Three motor wires, each 1.8 mm thick and lying side by side over 5.6 mm, run along the top of a quadcopter's arm and need protection from propeller fragments, gravel and gates. The arm is flat and 9.7 mm wide at its narrowest, and widens toward the motor, whose 29 mm rotor turns 4.8 mm above the arm about an axis 112.5 mm from the frame's centre; the frame's plates end at 31 mm. Staff must be able to take the part off without tools or unsoldering when they change an arm, and 12,000 a year are needed.

The wires stay soldered at both ends, so the cover has to come off sideways from them: an open channel placed from above. It is 63 mm long and fills the run from 35 mm to the rotor's edge at 98 mm.

Inside, it is about 6.5 mm wide and 3 mm high, which leaves at least 1.2 mm above the wires. Two feet bring the width to 9.6 mm, just within the arm, and give adhesive tape a strip 1.5 mm wide on each side. Tape needs no holes in the arm and peels off by hand.

At this number a mould pays, and polycarbonate takes knocks. The top is 1 mm thick and the sides 0.9 mm, and the sides lean slightly, so the part leaves the mould. The top edges are bevelled. Toward the motor the last 7 mm widen by 1.4 mm a side behind a small bead. At 4 mm high, this nose would stay 0.8 mm below the rotor with nothing under its feet. The tape lifts it, so the tape may be 0.2 mm thick at most, which leaves 0.6 mm; foam tape of 1 mm would raise the nose into the rotor's level.

The model, in build123d:

```python
"""Wire cover. x runs along the arm to the motor, from the cover's inner end, 35 mm from the frame's centre; z = 0 is the underside of the feet."""

import math
from build123d import *

COVER_L = 63
COVER_W = 8.2
COVER_H = 4
COVER_FOOT_W = 9.6
COVER_WALL = 1
COVER_BEVEL = 1
COVER_NOSE_L, COVER_FLARE, COVER_BEAD_W, COVER_BEAD_H = 7, 1.4, 1.2, 0.4  # beyond a bead, the nose widens to the motor


def outline(corners):
    """A face from corners (x, y, radius), each rounded by a true arc."""
    ends = []
    for before, (x, y, radius), after in zip(corners[-1:] + corners[:-1], corners, corners[1:] + corners[:1]):
        corner = Vector(x, y)
        a, b = ((Vector(*p[:2]) - corner).normalized() for p in (before, after))
        half = math.acos(max(-1, min(1, a.dot(b)))) / 2
        if not radius or half > 1.569:
            ends.append((corner, None, corner))
            continue
        reach = radius / math.tan(half)
        crown = corner + (a + b).normalized() * (radius / math.sin(half) - radius)
        ends.append((corner + a * reach, crown, corner + b * reach))
    edges = []
    for (start, crown, end), following in zip(ends, ends[1:] + ends[:1]):
        if crown is not None:
            edges.append(Edge.make_three_point_arc(start, crown, end))
        edges.append(Edge.make_line(end, following[0]))
    face = Face(Wire(edges))
    return face if face.normal_at().Z > 0 else -face


def mirrored(corners):
    return [(-x, y, r) for x, y, r in reversed(corners)]


def cover_section(x, wider=0, proud=0):
    """Across the cover at x: a bevelled channel on two feet."""
    foot, side, wall, lean = COVER_FOOT_W / 2 + wider, COVER_W / 2 + wider, COVER_WALL, 0.1
    top, ceiling, bevel = COVER_H + proud, COVER_H - wall, COVER_BEVEL
    outside = [(side - wall + 2 * lean, 0, 0), (foot, 0, 0), (foot, wall, 0), (side + proud + lean, wall, 0),
               (side + proud, top - bevel, 0), (side + proud - bevel, top, 0)]
    inside = [(side - wall + lean, ceiling - 0.4 * bevel, 0), (side - wall - 0.3 * bevel, ceiling, 0)]
    return Plane.YZ.offset(x) * outline(outside + mirrored(outside) + mirrored(inside[::-1]) + inside[::-1])


neck = COVER_L - COVER_NOSE_L
with BuildPart() as cover:
    extrude(cover_section(0), neck, dir=(1, 0, 0))
    extrude(cover_section(neck - COVER_BEAD_W, proud=COVER_BEAD_H), COVER_BEAD_W, dir=(1, 0, 0))
    loft([cover_section(neck), cover_section(COVER_L, COVER_FLARE)], ruled=True)

result = cover.part
```
